Two of these jaws, 2,000 a year, carry a gripper's fingers and slide 8 mm outward in a greased, dusty aluminium T-slot. With Y outward from the gripper's centre, jaw closed, and Z up from the slot floor, the slot is 21.98 wide and 10.98 high with a 12 wide neck, ends at Y 40, and has a cover above it at Z 16.5 reaching to Y 13. A wedge drops in from above while the jaw is set 11 mm out from closed, within 0.5, then lifts 10 mm; its hook is 9.5 wide on a 4 wide web and 8 high with its top at Z 6, where its faces lie at Y 6.47 and 11.46; they run outward 0.8 mm per mm downward, the outer one to Y 15. The web joins the hook to a core, also 9.5 wide, whose face is parallel to these and lies at Y 2.05 at Z 6. It pulls with 713 N along Z; fingers pull up with 2000 N on two M6 threads 16 apart on top, and may instead be screwed to two M5 13 apart on the end, with 9 and 7 mm sleeves.

Sliding in grit and hook pressure both call for a hard surface on a tough core, so the jaw is 16MnCr5, milled, case-hardened, ground and blackened. The case is no deeper than 0.3 mm, and the finger holes are masked: the neck's walls beside the hook's slot are only 1 mm thick, and the inner sleeve seat is 0.5 mm from the step, so a case of 0.5 mm would leave them no tough core; this one leaves 0.4 and 0.2 mm.

The foot is ground to 21.93 x 10.96 mm, which leaves 0.05 mm across and 0.02 mm in height. The neck is 11.8 mm and stays clear. Inside Y 13.5 the jaw is lowered to 16.2 mm, so it passes 0.3 mm under the cover; the rest stands 19 mm high for the fingers.

An oblique T-slot, 9.8 mm wide with a 5.5 mm neck, takes the hook. A step down to 12.4 mm at the inner end opens its mouth so the wedge can drop in. Sharp inner corners would be the slot's weak spot, where the pull bends its hard lips, so they have 0.3 mm radii. Even a centred hook with square edges would ride 0.04 mm up on these, so the wedge's designer is asked for 0.3 mm chamfers along the hook's long edges. When open, 4.4 mm of height is left for the pulling contact: with friction of 0.1, 1015 N on 19.2 mm² is 53 MPa, where sharp corners would give 22.5 mm² and 45 MPa.

The model, in CadQuery:

```python
"""Jaw."""

import math
import cadquery as cq

M5, M6 = 5, 6
PITCH = {M5: 0.8, M6: 1.0}
TAP_DRILL = {M5: 4.2, M6: 5.0}
DRILL_POINT = 140
RUN_OUT = 2  # pitches of drilled hole beyond a thread
EDGE = 0.3  # edge break and lead-in
SEAT_EDGE = 0.2  # lead-in of a centring sleeve's seat
JAW_STROKE = 8
PISTON_STROKE = 10
SLOPE = JAW_STROKE / PISTON_STROKE
RAMP = math.degrees(math.atan(SLOPE))  # from the piston's axis
LENGTH = 80
NECK_W, FOOT_W, FOOT_H, SLOT_Z = 12, 22, 11, 31
ROOT_R = 0.6  # at the roots of the jaw's neck and the wedge's hooks; the slot's lips are chamfered as much
CHANNEL_H = 3.5
SLEEVE_D, SLEEVE_DEPTH = 7, 1.6
SPIGOT_H = 4
RECESS_DEPTH = 1.5
DISH_Z = 4
PILOT_DEPTH = 1.5
PISTON_Z = CHANNEL_H + SPIGOT_H - RECESS_DEPTH  # at its lower stop
ROD_L = 20.5
HEAD_H = 8
PUSH_FACE = 9
PULL_FACE = 5
LIP_BACK = 2
WEDGE_Z = PISTON_Z + DISH_Z - PILOT_DEPTH  # jaws closed
WEDGE_H = ROD_L + HEAD_H
COAT_GROWTH = 0.01  # of the hard coat on each face of the slot, once it is lapped
SIDE_PLAY, HEIGHT_PLAY = 0.05, 0.02
JAW_FOOT_W, JAW_FOOT_H = FOOT_W - 2 * COAT_GROWTH - SIDE_PLAY, FOOT_H - 2 * COAT_GROWTH - HEIGHT_PLAY
NECK_PLAY = 0.2  # the foot alone guides
JAW_H, JAW_STEP_Y = 19, 13.5
JAW_INNER_Y, JAW_TAIL_H = 1, 16.2
HOOK_SLOT_W, WEB_SLOT_W = 9.8, 5.5  # the lips clear the root radii of the hook
SLOT_R = 0.3  # at the oblique slot's inner corners; the hook's long edges are to be chamfered as much
MOUTH_Y, MOUTH_Z = 4.5, 12.4  # a step in the tail opens the oblique slot wider than the hook's sole
HOOK_TOP = WEDGE_Z + WEDGE_H - SLOT_Z
FINGER_Y, FINGER_PITCH, END_PITCH = 26.5, 16, 13
FINGER_SEAT_D, FINGER_SEAT_DEPTH = 9, 2.1  # 9 H8 for ZBH-9 centring sleeves
FINGER_THREAD, END_THREAD = 10, 9
ON_FLOOR = (True, True, False)
FINGER_HOLES = [(0, FINGER_Y + side * FINGER_PITCH / 2) for side in (-1, 1)]


def point_length(d):
    """Length of a drill's point."""
    return d / 2 / math.tan(math.radians(DRILL_POINT / 2))


def drilled_for(size, thread):
    """Full-diameter depth of the hole for a blind thread."""
    return thread + RUN_OUT * PITCH[size]


def ramp_y(face, below):
    """Y of a ramp face, so far below the top of the wedge."""
    return face / math.cos(math.radians(RAMP)) + SLOPE * below


def ramp_band(inner, outer, top, z0, z1):
    """Corners (y, z) of the band between two ramp faces from z0 to z1, with the wedge's top at top."""
    return [(ramp_y(face, top - z), z) for face, z in ((inner, z0), (outer, z0), (outer, z1), (inner, z1))]


def tapped_shape(size, thread, seat_d, seat_depth, lead):
    """A tapped hole down from z = 0 with its drill point, a sleeve seat and a 45 degree lead-in."""
    drill_r, thread_r, seat_r = TAP_DRILL[size] / 2, size / 2, seat_d / 2
    depth = drilled_for(size, thread)
    profile = [
        (0, 0),
        (seat_r + lead, 0),
        (seat_r, -lead),
        (seat_r, -seat_depth),
        (thread_r, -seat_depth),
        (thread_r, -thread),
        (drill_r, -thread),
        (drill_r, -depth),
        (0, -depth - point_length(TAP_DRILL[size])),
    ]
    return cq.Workplane("XZ").polyline(profile).close().revolve(360, (0, 0), (0, 1))


finger_hole = tapped_shape(M6, FINGER_THREAD, FINGER_SEAT_D, FINGER_SEAT_DEPTH, SEAT_EDGE)
end_hole = tapped_shape(M5, END_THREAD, SLEEVE_D, SLEEVE_DEPTH, SEAT_EDGE)

jaw_l = LENGTH / 2 - JAW_INNER_Y
section_origin = (0, JAW_INNER_Y, FOOT_H / 2)
neck = cq.Workplane("XY", origin=section_origin).box(
    NECK_W - NECK_PLAY, jaw_l, JAW_H - FOOT_H / 2, centered=(True, False, False)
)
neck_roots = cq.selectors.BoxSelector(
    (-NECK_W / 2, 0, FOOT_H - EDGE), (NECK_W / 2, LENGTH / 2, FOOT_H + EDGE)
)
jaw = (
    cq.Workplane("XY", origin=section_origin)
    .box(JAW_FOOT_W, jaw_l, JAW_FOOT_H, centered=(True, False, True))
    .edges("|Y")
    .chamfer(EDGE)
    .union(neck)
    .edges(neck_roots)
    .fillet(ROOT_R)
    .faces("<Y")
    .edges()
    .chamfer(EDGE)
)

# The tail passes under the cover, and steps down at the mouth of the oblique slot
for step_y, step_z in ((JAW_STEP_Y, JAW_TAIL_H), (MOUTH_Y, MOUTH_Z)):
    jaw = jaw.cut(
        cq.Workplane("XY", origin=(0, 0, step_z)).box(NECK_W, 2 * step_y, JAW_H, centered=ON_FLOOR)
    )
jaw = jaw.edges(">Z or >Y").chamfer(SEAT_EDGE)

# Oblique T-slot: room for the wedge's core, its web and its hook, with radii at the roots of the lips
for inner, outer, width in (
    (-JAW_H, LIP_BACK, HOOK_SLOT_W),
    (LIP_BACK, PULL_FACE, WEB_SLOT_W),
    (PULL_FACE, PUSH_FACE, HOOK_SLOT_W),
):
    cutter = (
        cq.Workplane("YZ")
        .polyline(ramp_band(inner, outer, HOOK_TOP, 0, JAW_H))
        .close()
        .extrude(width / 2, both=True)
    )
    if width == HOOK_SLOT_W:
        cutter = cutter.edges(cq.selectors.ParallelDirSelector(cq.Vector(0, -SLOPE, 1))).fillet(SLOT_R)
    jaw = jaw.cut(cutter)

# Finger threads with sleeve seats, in the top and in the end, masked when the jaw is case-hardened
for x, y in FINGER_HOLES:
    jaw = jaw.cut(finger_hole.translate((x, y, JAW_H)))
end_hole = end_hole.rotate((0, 0, 0), (1, 0, 0), -90)
for s in (-1, 1):
    jaw = jaw.cut(end_hole.translate((s * END_PITCH / 2, LENGTH / 2, FOOT_H / 2)))

result = jaw
```
